Four motors and their plugs sit in the open corner of a robot's elbow housing, and this part closes that corner against dust and splashes. Take the elbow axis as datum, x forward, y left, z up. One motor, 112 mm square, lies along y from −12 to 160 mm. Three more, 80 mm square, point backward and end at x = 4 mm, between y = −97 and 97 and z = 114 and 288 mm; their cables need about 100 mm behind them. The housing's rim lies in one upright plane through (154, 140) and (0, 15) mm, about 380 mm long and 440 mm high, and has eleven M6 threads spread round it. Fitters take the part off on site to reach the motors. It carries no load but knocks. 1,200 are needed a year.

A light shell that comes off in one piece is wanted, with screws that a driver reaches directly. At 1,200 a year a mould pays, and PC-ABS V0 gives toughness against knocks and resists flame beside motors and wiring.

The shell is 3.5 mm thick. Flat facets with rounded edges follow the motors closely, with a bulge that ends at y = 180 mm over the crosswise one. The whole shape is drawn square to the rim, so the mould opens in one direction.

Each of the eleven screws lies in a scooped pocket. The pocket's floor is 5 mm thick and sits on the rim, so the screw clamps solid plastic and does not bend the shell. The pockets run out through the side of the cover and widen by 1.5° of draft, which lets the mould form them without slides. The mould is cut about 0.6% oversize for the shrinkage, which comes to 3 mm between the farthest screws. The holes are 7 mm for M6, which leaves 0.5 mm each way for the scatter in that shrinkage, and washers spread the load.

The shell has no groove for a seal, and its screws stand up to 208 mm apart, so the bare joint would let in dust and splashes. A 3 mm bead of neutral-cure silicone of the alkoxy type, which does not attack PC-ABS as oxime types can, therefore closes it all round the rim. The bead passes inside the screws, as their holes open into the joint. It also bonds the cover to the housing, so fitters pry the cover off at a slot in the housing's rim, 1 mm deep, which the bead fills. They scrape both faces clean and lay a new bead each time.

The part in CadQuery (millimetres):

```python
"""Rear cover."""

import math
import cadquery as cq

STOCK = 3  # on cast faces that are machined
RING_FACE = -100
COVER_WALL = 3.5
HOUSING_EDGE = 13
UPPER_FACETS = [  # a point of each facet, and the way that it faces
    ((0, 140, 0), (0, 1, 0)), ((0, -108, 0), (0, -1, 0)), ((220, 0, 0), (1, 0, 0)), ((0, 0, 74), (0, 0.04, -1)),
    ((172, 108, 314), (0.045, 0.067, 1)), ((172, 140, 288), (0.02, 0.63, 0.78)), ((172, -108, 292), (0.03, -0.69, 0.72)),
    ((-128, 0, 190), (-1, 0.14, 0.2)), ((-128, 0, 190), (-1, 0.14, -0.02)),
    ((-78, 140, 190), (-0.7, 0.7, 0.2)), ((-78, 140, 190), (-0.7, 0.7, -0.03)), ((-106, 0, 304), (-0.7, 0.08, 0.72))]
LOWER_FACETS = [
    ((0, 180, 0), (0, 1, 0)), ((0, RING_FACE - STOCK, 0), (0, -1, 0)), ((220, 0, 0), (1, 0, 0)), ((0, 0, 170), (0, 0, 1)),
    ((122, 180, 0), (0.7, 0.72, 0)), ((112, 180, 106), (-0.23, 0.6, 0.76)), ((-68, 180, 20), (-1, 0.2, -0.06)),
    ((-48, 180, 58), (-0.72, 0.3, 0.6)), ((-58, 180, -45), (-0.85, 0.18, -0.52)), ((-36, 180, -70), (-0.45, 0.17, -0.9)),
    ((0, 140, -96), (-0.1, 0.13, -1)), ((0, 180, -68), (-0.05, 0.72, -0.7))]
COVER_SEAM, COVER_ANGLE = (154, 140), 39  # the cover parts on an upright plane across the corner
COVER_SCREWS = [(14, 268, 180), (14, 156, 180), (8, 56, 180), (8, -84, 180), (170, 313, 90), (270, 321, 90), (346, 276, 15),
                (362, 140, 0), (342, 50, -8), (285, -85, -74), (215, -100, -90)]  # along the seam, height, way out of the pocket
COVER_SEAT = 5


def polar(radius, angle, about=(0, 0)):
    return about[0] + radius * math.cos(math.radians(angle)), about[1] + radius * math.sin(math.radians(angle))


def inset(corners, by):
    """The convex, counterclockwise outline with every side moved inward."""
    points = [cq.Vector(x, y) for x, y, _ in corners]
    moved = []
    for k, (p, corner) in enumerate(zip(points, corners)):
        a, b = (p - points[k - 1]).normalized(), (points[(k + 1) % len(points)] - p).normalized()
        p = p + cq.Vector(-a.y - b.y, a.x + b.x) * (by / (1 + a.dot(b)))
        moved.append((p.x, p.y, corner[2] - by if corner[2] else 0))
    return moved


def outline(corners, height=0):
    """A wire of straight lines, with a tangent arc at each corner that has a radius."""
    points, ends = [cq.Vector(x, y) for x, y, _ in corners], []
    for k, (p, corner) in enumerate(zip(points, corners)):
        radius = corner[2]
        a, b = (points[k - 1] - p).normalized(), (points[(k + 1) % len(points)] - p).normalized()
        half = a.getAngle(b) / 2
        run = radius / math.tan(half)
        ends.append((p + a * run, p + (a + b).normalized() * (radius / math.sin(half) - radius), p + b * run) if radius else (p,))
    drawn = cq.Workplane("XY", origin=(0, 0, height)).moveTo(ends[-1][-1].x, ends[-1][-1].y)
    for here in ends:
        drawn = drawn.lineTo(here[0].x, here[0].y)
        if here[1:]:
            drawn = drawn.threePointArc((here[1].x, here[1].y), (here[2].x, here[2].y))
    return drawn.wire().val()


def pad(corners, height, draft):
    """An outline raised from the XY plane, narrowing by its draft."""
    narrow = inset(corners, height * math.tan(math.radians(draft)))
    return cq.Solid.makeLoft([outline(corners), outline(narrow, height)], True)


def faceted(facets, wall):
    """A block trimmed by its facets, with every edge rounded; with a wall, the room inside it."""
    block = cq.Workplane("XY").box(900, 900, 900)
    for point, way in facets:
        plane = cq.Plane(origin=point, normal=way)
        block = block.cut(cq.Workplane(plane).workplane(offset=-HOUSING_EDGE).rect(3000, 3000).extrude(1500))
    shells = block.solids().val().shell([], HOUSING_EDGE - wall).Shells()
    return cq.Workplane(obj=cq.Solid.makeSolid(max(shells, key=lambda s: s.Area())))


def elbow_skin(wall=0):
    """Arm housing and rear cover as one body."""
    return faceted(UPPER_FACETS, wall).union(faceted(LOWER_FACETS, wall))


SEAM = cq.Plane((*COVER_SEAM, 0), (*polar(-1, COVER_ANGLE), 0), (*polar(1, COVER_ANGLE + 90), 0))
COVER_SPOTS = [(u, v) for u, v, _ in COVER_SCREWS]


def screw_pockets(grow, start):
    """The scoops in which the cover's screws lie, open toward its rim and widening with the draft."""
    scoop = pad([(-7 - grow, -7 - grow, 6.5 + grow), (70, -12 - grow, 0), (70, 12 + grow, 0), (-7 - grow, 7 + grow, 6.5 + grow)],
                130, -1.5)
    return [scoop.moved(cq.Location(SEAM) * cq.Location((u, v, start)) * cq.Location((0, 0, 0), (0, 0, 1), way))
            for u, v, way in COVER_SCREWS]


def cover_body(wall=0):
    body = elbow_skin(wall)
    for pocket in screw_pockets(wall, -2 if wall else COVER_SEAT):
        body = body.cut(cq.Workplane(obj=pocket))
    return body.intersect(cq.Workplane(SEAM).rect(3000, 3000).extrude(1500))


screw_holes = cq.Workplane(SEAM).pushPoints(COVER_SPOTS).circle(7 / 2).extrude(COVER_SEAT)

# its rim is set on a bead of alkoxy silicone, laid inside the screws and not drawn
cover = cover_body().cut(cover_body(COVER_WALL)).cut(screw_holes)

result = cover
```
